Spatter and knocks must be kept off the motor that stands on the turning deck of a welding robot. The motor is 130 mm square at its flange and 168 mm tall, with its centre 97.5 mm behind the robot's upright axis. Four M5 threads in the deck are available, 45 and 145 mm behind that axis and 133 mm to each side. A bundle of cables, 60 mm wide, rises at the axis and must leave upward and forward; the robot's shoulder wall stands 44 mm in front of the axis. The cover has to come off for service without undoing the cables. Sixty are needed a year, and some users will want a place to bring in lines of their own.

Knocks speak against thin plastic, and the rounded box with its recesses would take many folds and welds in sheet. At sixty a year a sand casting in A356 fits, with 4 mm walls and 1.5° of draft.

The hood is 251 mm long and 280 mm wide over its walls. Its roof rises 5° toward the shoulder and clears the back of the motor by about 6 mm. A facet lowers the right side, beyond the motor's round end cap.

A notch 64 mm wide and 68 mm deep is open through the roof and the front wall, so the hood lifts off past the cables. A rubber strip, glued round its edge in the roof, keeps the moving cables off the cast metal. Four flutes in the side walls give the screws room. Their 5 mm tabs have open slots, 5.6 mm wide, by which a T-slot cutter reaches the seats. A blanked round port on the right can be opened for the user's lines.

The model, in CadQuery:

```python
"""Turret hood. The origin is on the robot's upright axis at its foot, with x forward and y to the left; the hood's underside is at z = 192."""

import math
import cadquery as cq


def grid(a, b, at=(0, 0)):
    return [(at[0] + i * a / 2, at[1] + j * b / 2) for i, j in ((-1, -1), (1, -1), (1, 1), (-1, 1))]


DECK_BACK = -212
DECK_R = 45
J1_MOTOR_Z = 192
HOOD_FRONT, HOOD_W, HOOD_TOP, HOOD_SLOPE, HOOD_FACET, HOOD_WALL, HOOD_EDGE, HOOD_TAB, HOOD_FLUTE = 42, 280, 364, 5, (-52, 38), 4, 12, 5, 12
HOOD_SCREWS = grid(100, 266, (-95, 0))
HOOD_SLOT = 5.6
HOOD_NOTCH = (68, 64)


def turned(profile, plane):
    """A profile of (diameter, z) revolved about the plane's y."""
    return cq.Workplane(plane).polyline([(d / 2, z) for d, z in profile]).close().revolve(360, (0, 0, 0), (0, 1, 0))


DRAFT = 1.5
SLOPE = cq.Location((0, 0, 0), (0, 1, 0), -HOOD_SLOPE)
HOOD_ROOF = cq.Plane(cq.Location((DECK_BACK, 0, HOOD_TOP)) * SLOPE)
HOOD_SIDE = cq.Plane(cq.Location((DECK_BACK, HOOD_FACET[0], HOOD_TOP), (1, 0, 0), HOOD_FACET[1]) * SLOPE)


def hood_body(inset):
    """A box with round rear corners, a top that rises toward the shoulder, a facet on the right, and a flute for each screw."""
    back, front, half = DECK_BACK + 3 + inset, HOOD_FRONT - inset, HOOD_W / 2 - inset
    outline = (
        cq.Sketch()
        .polygon([(back, -half), (front, -half), (front, half), (back, half), (back, -half)])
        .vertices("<X")
        .fillet(DECK_R - 3 - inset)
    )
    body = (
        cq.Workplane("XY", origin=(0, 0, J1_MOTOR_Z))
        .placeSketch(outline)
        .extrude(HOOD_TOP + 50 - J1_MOTOR_Z, taper=DRAFT)
    )
    for plane in (HOOD_ROOF, HOOD_SIDE):
        body = body.cut(cq.Workplane(plane).workplane(offset=-inset).rect(1000, 1000).extrude(400))
    body = (
        body.faces()
        .filter(lambda f: f.normalAt().z > 0.5)
        .edges()
        .filter(lambda e: e.Center().x < front - 10)
        .fillet(HOOD_EDGE - inset)
    )

    z0 = J1_MOTOR_Z + (0 if inset else HOOD_TAB)
    width = HOOD_FLUTE + 2 * inset
    flutes = (
        cq.Workplane("XY", origin=(0, 0, z0))
        .pushPoints([(x, y + math.copysign(HOOD_FLUTE, y)) for x, y in HOOD_SCREWS])
        .slot2D(2 * HOOD_FLUTE + width, width, 90)
        .extrude(HOOD_TOP + 50 - z0, taper=-DRAFT)
    )
    return body.cut(flutes)


# blanked, for the user's lines; y points out of the hood
HOOD_PORT = cq.Plane(origin=(-95, -HOOD_W / 2, 262), xDir=(1, 0, 0), normal=(0, 0, -1))


def hood_outside():
    port = turned([(0, -4), (62, -4), (56, 5), (42, 6), (36, 16), (24, 16), (22, 1), (0, 1)], HOOD_PORT)
    return hood_body(0).union(port)


def hood_notch():
    length = HOOD_NOTCH[0] + 30
    return (
        cq.Workplane("XY", origin=(HOOD_FRONT + 30 - length / 2, 0, J1_MOTOR_Z))
        .rect(length, HOOD_NOTCH[1])
        .extrude(HOOD_TOP + 50 - J1_MOTOR_Z)
        .edges("|Z")
        .fillet(20)
    )


def hood_core():
    """The room inside, with the notch for the harness."""
    port = turned([(0, -10), (56, -10), (48, -3), (0, -3)], HOOD_PORT)
    return hood_body(HOOD_WALL).union(hood_notch()).union(port)


slots = (
    cq.Workplane("XY", origin=(0, 0, J1_MOTOR_Z))
    .pushPoints([(x, y + math.copysign(HOOD_FLUTE / 2, y)) for x, y in HOOD_SCREWS])
    .slot2D(HOOD_FLUTE + HOOD_SLOT, HOOD_SLOT, 90)
    .extrude(HOOD_TAB)
)

result = hood_outside().cut(hood_core()).cut(slots)
```
